Between the two cheeks of a robot arm's shoulder there is an opening with a motor and the back-up batteries in it. It needs a lid that comes off when the batteries are changed. 200 a year, indoors.

Heights are from the machined seat; x is forward from the upright axis.
- The seat follows a drum of 60 mm radius; the cheeks stand at y ±50. M3 threads at x −40, y ±37.
- In front, a cast roof begins at x 32, 13.5 mm high at the sides and 12.5 mm between y ±34.
- The motor lies across the whole opening. Its top is 17 mm high near x 7, and its back is near x −17 at seat height. To slacken its belt it slides up to 1 mm, forward and up at 41°.
- Battery leads arch to 17 mm near x −27.
- The upper arm, leaning right back, comes down to 15 mm at x 31 and 27 mm at x 4.

The lid has to pass between the motor and the arm that leans over it, so its top follows both: about 24 mm high near x 4, and falling to 13.4 mm at x 31, where it meets the cast roof and stands 0.9 mm above its middle. With a 2.5 mm wall that leaves about 3 mm over the motor.

A mould for 200 pieces a year is hard to pay back, so it is printed in PA12 and painted. Printing also lets the walls stand straight up, without draft. They follow the drum at the back and run 1 mm inside each cheek.

The motor fills the opening from side to side, so the side walls end behind it and only the roof carries on forward, with a rim 1 to 2 mm deep along each side. At the front this rim comes within 0.7 mm of the motor, the smallest gap; a print is true to about 0.3 mm. That is with the belt taut: slid fully up, the motor comes 0.9 mm nearer and meets the rim, so the hood comes off before the belt is slackened. Two M3 screws at the back hold the hood, in recesses that are open to the outside, so the batteries are reached with one key.

CAD program (CadQuery, mm):

```python
"""Hood."""

from math import radians, sqrt, tan
import cadquery as cq

DRAFT = tan(radians(1.1))
SHELL = 2.5  # wall of the covers
RECESS_D = 7  # round a cover screw's head
COVER_HOLE = 3.6  # for M3 in moulded and sintered pieces
DRUM_R = 60
FORK_Y = 50
HOOD_FRONT = 31
HOOD = [(-DRUM_R - 4, -5), (HOOD_FRONT + 12, -5), (HOOD_FRONT + 12, 8.5), (4, 24.5), (-DRUM_R - 4, 22)]  # from its seat
HOOD_SCREWS = [(-40, 37), (-40, -37)]
HOOD_H = 30


def hood_body(wall=0):
    """The outside of the hood; with wall, the room inside it."""
    half = FORK_Y - 1 - wall
    profile = cq.Workplane("XZ", origin=(0, half, 0)).polyline(HOOD).close()
    if wall:
        profile = profile.offset2D(-wall)
    profile = profile.extrude(2 * half).edges("|Y").edges(">Z").fillet(20 - wall)
    return (
        cq.Workplane("XY", origin=(0, 0, -wall))
        .circle(DRUM_R - wall)
        .extrude(40)
        .intersect(profile)
        .edges("not |Y")
        .filter(lambda e: e.BoundingBox().zmin > 3 and e.Center().x < HOOD_FRONT)
        .fillet(4 - wall)
    )


def recess_outline(at, z, grow):
    """A slot round a screw, widening towards the hood's edge."""
    r, end_r = RECESS_D / 2 + grow, RECESS_D / 2 + 1.2 + grow
    nx = -1.2 / 8
    ny = sqrt(1 - nx**2)
    return (
        cq.Workplane(cq.Plane((*at, z), (*at, 0), (0, 0, 1)))
        .moveTo(r * nx, -r * ny)
        .lineTo(8 + end_r * nx, -end_r * ny)
        .threePointArc((8 + end_r, 0), (8 + end_r * nx, end_r * ny))
        .lineTo(r * nx, r * ny)
        .threePointArc((-r, 0), (r * nx, -r * ny))
        .close()
        .val()
    )


def recess(at, bottom, grow):
    """A drafted recess, open to the edge; grow is its widening at the seat."""
    outlines = [recess_outline(at, z, grow + z * DRAFT) for z in (bottom, HOOD_H + 2)]
    return cq.Workplane(obj=cq.Solid.makeLoft(outlines, True))


outside = hood_body()
room = hood_body(SHELL)
for at in HOOD_SCREWS:
    outside = outside.cut(recess(at, SHELL, -SHELL * DRAFT))
    room = room.cut(recess(at, -3, 2))

screw_holes = (
    cq.Workplane("XY", origin=(0, 0, -1))
    .pushPoints(HOOD_SCREWS)
    .circle(COVER_HOLE / 2)
    .extrude(SHELL + 2)
)
front = cq.Workplane("YZ", origin=(HOOD_FRONT, 0, 0)).rect(150, 150).extrude(50)

# the side walls end behind the motor
motor = (
    cq.Workplane("XZ", origin=(0, FORK_Y + 1, 0))
    .polyline([(-20.5, -2), (50, -2), (50, 0.3), (4, 20.5), (-10, 20), (-19, 11)])
    .close()
    .extrude(2 * (FORK_Y + 1))
)
for x, z, r in ((4, 20.5, 6), (-10, 20, 5), (-19, 11, 3)):
    motor = motor.edges(cq.selectors.NearestToPointSelector((x, 0, z))).fillet(r)

result = outside.cut(room).cut(screw_holes).cut(front).cut(motor)
```
